The right half of a curled, wagging toy tail that ends in a ball. x runs back from the drive axle, y to the right of the tail's middle plane, z up; mm.
- Left half: meets this one at y = 0. Its two bosses, at (x, z) = (101.5, 109) and (100, 52.5), have spigots 4.15 wide and 1.2 long, with holes for 2 mm screws.
- Bearings: the tail swings 16 degrees each way about an upright axis at x = 84, in two 5.2 bores. They begin at z = 45.7 going down and z = 66.8 going up; the upper is 4.8 deep.
- Drive: a 3 mm crank pin circles at 5.5 mm radius about x = 64, y = 0, and stands from z = 60.7 to 64.5. It pushes with up to 15 N.
- Inside: a 28 mm speaker round (116, 98.5), reaching 1 mm past the middle plane, and its leads from the root.
- Children lift the 4.1 N toy by the tail: up to 12 N sideways at each bearing.
- Mass behind the axle is welcome.
- 200,000 a year.

Splitting the tail along its middle plane lets one simple ABS moulding hold half of everything: the hollow curl, the ball, each pivot pin, and one prong of the fork round the crank pin. All of it draws straight out of the mould, with no slides.

- The wall is 2.6 mm, because the toy is lifted here and because weight behind the axle is welcome.
- The pivot pins are 5 mm across once the halves are closed. At 12 N on a pin's middle the bending stress is 12 x 2.25 / 12.3 = 2.2 MPa if its halves act as one, and about twice that if they don't. Both are far below what ABS bears.
- The prong stands 1.8 mm off the middle, which makes a 3.6 mm slot for the 3 mm pin. It widens from 2.4 to 6.5 mm toward the root, as the bending grows that way.
- Screws enter from this side. Their heads sit in 4.4 mm wells on 1.6 mm floors, and recesses behind those floors take the other half's spigots.

The model, in FreeCAD:

```python
"""Tail right."""

import math
import FreeCAD as App
import Part
from FreeCAD import Vector

TAIL_WALL = 2.6
RIB = 1.2
DRAFT = 0.7
GAP = 0.15  # round a piece that sits in another
CURL = [(78, 56, 9.3, 8), (84, 56, 9.3, 9), (91, 56, 9.5, 10.5), (100, 57, 13, 12.5), (113, 60, 12.5, 13), (125, 71, 11.5, 13), (131, 85, 11, 13),
        (131, 100, 10.5, 13), (125.5, 112, 8.5, 13.2), (114, 117, 7.3, 13.2), (104, 113, 6.5, 12), (101, 106, 5.5, 8)]
BALL_AT, BALL_R, BALL_H, BALL_BLEND = (112.3, 101.5), 22.3, 17, 4
SCREW_HOLE = 2.3
BOSS_D, WELL_D, WELL_FLOOR = 4.2, 4.4, 1.6  # a boss that takes a screw, and the well that hides its head
SPIGOT = 1.2  # a boss enters the other shell by the spigot's length
TAIL_X = 84
TAIL_PIN_D = 5
TAIL_PAD_Z = (45.7, 66.6)
TAIL_PIN_L = 4.5
TAIL_SCREWS = [(101.5, 109), (100, 52.5)]  # from the right
CRANK_X = 64
CRANK_R = 5.5
FORK_Y = (1.8, 4.2, 8.3)
FORK_Z = (61, 64)
SLOPE = math.tan(math.radians(DRAFT))


def rod(at, d, z0, z1):
    """A cylinder at (x, z) that rises to the left from z0 to z1."""
    return Part.makeCylinder(d / 2, z1 - z0, Vector(at[0], -z0, at[1]), Vector(0, -1, 0))


def dowel(d, length, base, lead=0.2):
    """A pin along z with a lead-in at each end."""
    pin = Part.makeCylinder(d / 2, length, base)
    return pin.makeChamfer(lead, [e for e in pin.Edges if isinstance(e.Curve, Part.Circle)])


def post(at, d, root, tip):
    """A drafted boss or hole, d across at its tip."""
    length = abs(tip - root)
    return Part.makeCone(d / 2 + SLOPE * length, d / 2, length, Vector(at[0], -root, at[1]), Vector(0, root - tip, 0))


OVER = 1.2  # a half body runs this far past its parting, and is trimmed there


def left_side(p, rise):
    """The point p of a sketch in (x, z), raised to the left."""
    return Vector(p.x, -rise, p.y)


def faired(points, count, closed=False):
    """count points on the smooth curve that a polygon of control points guides."""
    out = []
    if closed:
        ring = [*points, *points[:2]]
    else:
        ring = [points[0] * 2 - points[1], *points[1:-1], points[-1] * 2 - points[-2]]
    spans = len(ring) - 2
    for k in range(count):
        s = k * spans / (count if closed else count - 1)
        i = min(int(s), spans - 1)
        t = s - i
        out.append(ring[i] * ((1 - t) ** 2 / 2) + ring[i + 1] * (0.5 + t - t * t) + ring[i + 2] * (t * t / 2))
    return out


def lofted(grid, wall, closed=False):
    """The solid through rows of points, with its surface moved in by wall. Open rows are shut by a straight line."""
    rows, n = len(grid), len(grid[0])

    def beside(j, d):
        return (j + d) % n if closed else min(max(j + d, 0), n - 1)

    normals = []
    for i, row in enumerate(grid):
        before, after = grid[max(i - 1, 0)], grid[min(i + 1, rows - 1)]
        normals.append([(after[j] - before[j]).cross(row[beside(j, 1)] - row[beside(j, -1)]).normalize() for j in range(n)])
    middle = grid[rows // 2]
    centre = sum(middle, Vector()) * (1 / n)
    inward = wall * math.copysign(1, sum(v.dot(centre - p) for v, p in zip(normals[rows // 2], middle)))
    moved = [[p + v * inward for p, v in zip(row, ways)] for row, ways in zip(grid, normals)]
    for i in (0, -1):  # the end rows stay flat
        a, b, c = grid[i][0], grid[i][n // 3], grid[i][2 * n // 3]
        square = (b - a).cross(c - a).normalize()
        level = sum(p.dot(square) for p in moved[i]) / n
        moved[i] = [p + square * (level - p.dot(square)) for p in moved[i]]
    wires = []
    for row in moved:
        curve = Part.BSplineCurve()
        curve.interpolate(Points=row, PeriodicFlag=closed, Parameters=[float(k) for k in range(n + closed)])
        edges = [curve.toShape()]
        if not closed:
            edges.append(Part.makeLine(row[-1], row[0]))
        wires.append(Part.Wire(edges))
    return Part.makeLoft(wires, True, False, False, 8)


def dome(plan, peak, height, wall, rings=12):
    """A swelling over a closed outline, elliptic in section and highest over peak."""
    edge, top = faired(plan, 2 * len(plan) + 4, closed=True), Vector(*peak)
    reach = sum((p - top).Length for p in edge) / len(edge)
    fine = [(math.cos(t), math.sin(t)) for t in (k * math.acos(0.07) / 600 for k in range(601))]
    run = [0]
    for a, b in zip(fine, fine[1:]):
        run.append(run[-1] + math.hypot((b[0] - a[0]) * reach, (b[1] - a[1]) * height))
    steps = [next(p for p, s in zip(fine, run) if s >= run[-1] * k / (rings - 1) - 1e-9) for k in range(rings)]
    lean = math.tan(math.radians(2)) * height / reach
    grid = [[left_side(top + (p - top) * (f * (1 - lean * g)), (height + OVER) * g - OVER) for p in edge] for f, g in steps]
    return lofted(grid, wall, True)


def oval(x, y, a, b):
    """Control points of an ellipse."""
    return [Vector(x + 1.08 * a * math.cos(t), y + 1.08 * b * math.sin(t)) for t in (k * math.pi / 4 + 0.2 for k in range(8))]


def blended(forms, within, r):
    """The forms as one solid, with a fillet where their curved faces meet."""
    solid = forms[0].fuse(forms[1:]).common(within).removeSplitter().Solids[0]
    curved = [face.Edges for face in solid.Faces if not isinstance(face.Surface, Part.Plane)]
    return solid.makeFillet(r, [edge for edge in solid.Edges if sum(any(edge.isSame(e) for e in edges) for edges in curved) == 2])


def tail_forms(wall):
    """The left halves of the curl and of the ball that it ends in."""
    path = faired([Vector(x, z) for x, z, _, _ in CURL], 31)
    sizes = faired([Vector(depth, width) for _, _, depth, width in CURL], len(path))
    turns = [math.pi * j / 10 for j in range(11)]
    grid = []
    for k, (p, size) in enumerate(zip(path, sizes)):
        along = path[min(k + 1, len(path) - 1)] - path[max(k - 1, 0)]
        side = Vector(-along.y, along.x).normalize()
        grid.append([left_side(p + side * (size.x * math.cos(t)), (size.y + OVER) * math.sin(t) - OVER) for t in turns])
    return [lofted(grid, wall), dome(oval(*BALL_AT, BALL_R, BALL_R), BALL_AT, BALL_H, wall)]


TAIL_FRONT = CURL[0][0] + 0.5


def prong():
    """One side of the fork. It widens toward the tail's flank, as the crank can't give way at its dead centres."""
    (slot, narrow, wide), tip = FORK_Y, CRANK_X - CRANK_R - 2
    points = [(tip, -slot), (tip, -narrow), (TAIL_FRONT, -wide), (TAIL_X, -wide), (TAIL_X, -slot), (tip, -slot)]
    plan = Part.Face(Part.makePolygon([Vector(x, y, 0) for x, y in points])).extrude(Vector(0, 0, 100))
    x0, x1 = tip - 1, TAIL_X - 0.1
    z0, z1 = FORK_Z[0] + 0.1, FORK_Z[1]
    y0, y1 = -(wide + 1), -(slot - 1)
    taper = SLOPE * (y1 - y0)
    return plan.common(Part.makeWedge(x0 + taper, y0, z0 + taper, z0, x0, x1 - taper, y1, z1 - taper, z1, x1))


def tail_shell():
    """A half of the tail, built on the left, with half of each pivot pin and one prong of the fork that the crank runs in."""
    left = Part.makeBox(200 - TAIL_FRONT, 100, 800, Vector(TAIL_FRONT, -100, -400))

    curl, ball = tail_forms(TAIL_WALL)
    room = curl.fuse(ball)
    for at in TAIL_SCREWS:
        room = room.cut(post(at, WELL_D + 2 * RIB, 30, -3))
    room = room.cut(Part.makeBox(4.4, 800, 70 - FORK_Z[0], Vector(TAIL_FRONT - 2, -400, FORK_Z[0])))

    pad = TAIL_PAD_Z[1] - TAIL_PAD_Z[0]
    pivot = dowel(TAIL_PIN_D, pad + 2 * TAIL_PIN_L, Vector(TAIL_X, 0, TAIL_PAD_Z[0] - TAIL_PIN_L), 0.5)
    pivot = pivot.fuse(Part.makeCylinder((TAIL_PIN_D + 2.4) / 2, pad, Vector(TAIL_X, 0, TAIL_PAD_Z[0])))

    within = Part.makeBox(800, 100 + OVER / 2, 800, Vector(-400, -100, -400))
    half = blended(tail_forms(0), within, BALL_BLEND).fuse(pivot)
    half = half.common(left)
    half = half.fuse(prong()).removeSplitter()
    half = half.cut(room)
    for at in TAIL_SCREWS:
        half = half.cut(post(at, WELL_D, 30, SPIGOT + WELL_FLOOR))
        half = half.cut(rod(at, SCREW_HOLE, -1, 4))
        half = half.cut(rod(at, BOSS_D + GAP, -1, SPIGOT))
    return half


result = tail_shell().mirror(Vector(0, 0, 0), Vector(0, 1, 0))
Part.show(result)
```
